- A punch-down tool pushes an unstripped wire on to this piece. It must cut the insulation, grip the copper and pass 1.5 A to a circuit board.
- All distances run down from the board's underside, on the axis of a plated hole 0.85 mm in diameter. The board is 1.0 mm thick and soldered on its far face.
- The wire crosses that axis and moves toward the board until it stops on a plastic floor 6.7 mm down.
- Solid copper of 0.40 to 0.64 mm, insulation up to 1.0 mm.
- A pocket in the plastic guides the piece from 4.9 mm down. At the wire's floor it measures 2.2 mm across the wire and 0.6 mm along it.
- The plastic ends 12.1 mm down; nothing may stand out of it.
- The next blade is 3.0 mm away, across the wire.
- It must stay in the board unaided until soldered.
- Eight million a year.

At eight million a year this is a flat blank from a progressive die, in 0.4 mm phosphor bronze, tinned. It stands square to the wire, with a slot 0.32 mm wide: narrower than the thinnest copper, and 0.8 of the strip's thickness, which a punch can still pierce.

The slot is 5.2 mm long and opens into a 0.8 mm mouth at the tip, 9.4 mm below the board. Each prong tapers from 1.04 mm at the root to 0.59 mm, so it bends more evenly. On 0.64 mm copper each opens by 0.16 mm, and the pocket leaves 0.35 mm. I expect a lasting set of about 0.05 mm at that size.

The 2.4 mm shoulders bear on the board. The tail is 0.8 x 0.4 mm, 0.89 mm across its corners, so it jams in the 0.85 mm hole and holds until soldered. It ends 0.7 mm beyond the board, with a tapered point.

The model, in OpenSCAD:

```openscad
// IDC blade.

$fn = 96;

BLADE_T = 0.4;
BLADE_W = 2.4;
BLADE_L = 9.4;
// short prongs cut the insulation; they taper from root to waist, and bend evenly
FORK_GAP = 0.32;
FORK_ROOT = 4.2;
FORK_WAIST = 6.5;
FORK_W = 1.5;
MOUTH_W = 0.8;
MOUTH_L = 0.9;
// its corners are 0.04 tight in the plated hole, which holds the blade until it is soldered
TAIL_W = 0.8;
TAIL_L = 1.7;

// Corners [x, y, radius] of the flat blade: the shoulders on y = 0, the fork toward -y.
function blade_outline() =
    let (half = [
        [FORK_GAP / 2, MOUTH_L - BLADE_L, 0],
        [MOUTH_W / 2, -BLADE_L, 0.15],
        [FORK_W / 2, -BLADE_L, 0.15],
        [FORK_W / 2, -FORK_WAIST, 0],
        [BLADE_W / 2, -FORK_ROOT, 0],
        [BLADE_W / 2, 0, 0.2],
        [TAIL_W / 2, 0, 0],
        [TAIL_W / 2, TAIL_L - 0.5, 0],
        [TAIL_W / 4, TAIL_L, 0.15]
    ])
    concat(half, [for (i = [len(half) - 1 : -1 : 0]) [-half[i][0], half[i][1], half[i][2]]]);

function xy(p) = [p[0], p[1]];
function unit(v) = v / norm(v);

// Arc of radius r in the convex corner p of a counter-clockwise outline, between its neighbours a and b.
function corner_arc(a, p, b, r) =
    let (
        u = unit(a - p),
        v = unit(b - p),
        inward = unit(u + v),
        half_angle = acos(u * v) / 2,
        centre = p + inward * r / sin(half_angle),
        middle = atan2(-inward[1], -inward[0]),
        sweep = 180 - 2 * half_angle,
        steps = ceil($fn * sweep / 360)
    )
    [for (i = [0 : steps])
        let (angle = middle + sweep * (i / steps - 0.5))
        centre + r * [cos(angle), sin(angle)]];

module rounded_polygon(corners) {
    n = len(corners);
    polygon([
        for (i = [0 : n - 1])
            let (p = xy(corners[i]), r = corners[i][2])
            each r > 0
                ? corner_arc(xy(corners[(i + n - 1) % n]), p, xy(corners[(i + 1) % n]), r)
                : [p]
    ]);
}

module slot() {
    translate([0, -BLADE_L])
        hull()
            for (side = [-1, 1])
                translate([0, side * (BLADE_L - FORK_ROOT - FORK_GAP / 2)])
                    circle(d = FORK_GAP);
}

linear_extrude(height = BLADE_T, center = true)
    difference() {
        rounded_polygon(blade_outline());
        slot();
    }
```
